A warm cabinet bends a breaker's overload strips even with no motor running. This part, between their lever and the latch, must cancel that. Lengths are from the face of the swinging plastic hub that holds its root, heights from the top of the slides below.

- The hub can grip it between heights 2.9 and 13.1 mm, over 3.5 mm of length.
- The lever's round tip pushes it at 18.7 mm, between heights 0.2 and 1.4 mm, with up to 1.2 N (estimate).
- The strips advance 0.0126 mm per kelvin. The pushed end must retreat by about 95% of that, from -10 to 50 °C.
- It should yield little under the push.
- It swings by about 15 degrees over live discs, which reach 0.9 mm high between 11.4 and 12.4 mm.
- A wall stands at 11.5 mm, but only above a height of 6.1 mm. Beyond it a ceiling continues at that height.
- A screwdriver well hangs from that ceiling and narrows downwards. At the end of the swing it stands at 20 mm by the ceiling, and at 20.5 mm by the top of the lever.
- One per breaker, 500,000 a year.

The part has to move by itself as the air warms, so it is a second bimetal, blanked from strip 0.6 mm thick. Over 18.7 mm it bends 20.8e-6 x 18.7² / 0.6 = 0.0121 mm per kelvin, 96% of the strips' advance. Its high-expansion side must face the lever, so that warmth bends it away from the push. Turned over, the root would still fit the hub, but the toe would point up and miss the lever, so the strip must go into the blanking tool with the right side up.

Width does not alter that movement, but it adds stiffness. The root is therefore 10.2 mm high, as much as the hub can hold. Before the wall the strip steps down to an arm 2.9 mm high, which passes 0.3 mm under the ceiling and 2 mm over the discs. A push of 1.2 N bends it by about 0.14 mm; an arm of 2.9 mm all the way would give 0.37 mm. Stress is highest at the step: 1.2 x 8.9 / 0.174 = 61 MPa.

At the end a toe 2.8 mm wide reaches down to the lever and stops 0.5 mm above the slides. Its outer edge leans back by 1 mm towards the top, and passes the screwdriver well by 0.5 mm.

The hub is moulded round the root. Plastic fills two holes of 1.2 mm there, so the strip cannot work loose.

CAD program (OpenSCAD, mm):

```openscad
// Compensator, drawn in its place in the breaker.
// The hub's face is at y = -9.6 and the strip runs from it towards -y.
// The top of the slides is at z = 42.1. The lever pushes on the +x side.

$fn = 96;

slide_z = [40.9, 42.1];
lever_x = -7;
lever_w = 2.8;
lever_z = [slide_z[1] + 0.2, 43.5];
lever_tip = [lever_x, -28.3];
hub_parting = 47.9;
strip_t = 0.6;
strip_root = [-9.6, -7];
strip_z = [45, 55.2];
strip_key = [1.2, [47, 53.2]];  // hole diameter, heights
strip_x = lever_x - lever_w / 2 - strip_t;

function span(size, middle = 0) = [middle - size / 2, middle + size / 2];

toe_y = span(2.8, lever_tip[1] + 0.1);
strip_step = -19.4;
strip_outline = [
    [strip_root[1], strip_z[0]],
    [strip_root[1], strip_z[1]],
    [-17, strip_z[1]],
    [strip_step, 52],
    [strip_step, hub_parting],
    [toe_y[0] + 1, hub_parting],
    [toe_y[0], lever_z[1]],
    [toe_y[0], lever_z[0] + 0.3],
    [toe_y[1], lever_z[0] + 0.3],
    [toe_y[1] + 1.5, strip_z[0]]
];
strip_holes = [for (z = strip_key[1]) [(strip_root[0] + strip_root[1]) / 2 - 0.4, z]];

module strip() {
    translate([strip_x, 0, 0])
        rotate([90, 0, 90])
            linear_extrude(height = strip_t)
                difference() {
                    polygon(strip_outline);
                    for (p = strip_holes)
                        translate(p)
                            circle(d = strip_key[0]);
                }
}

strip();
```
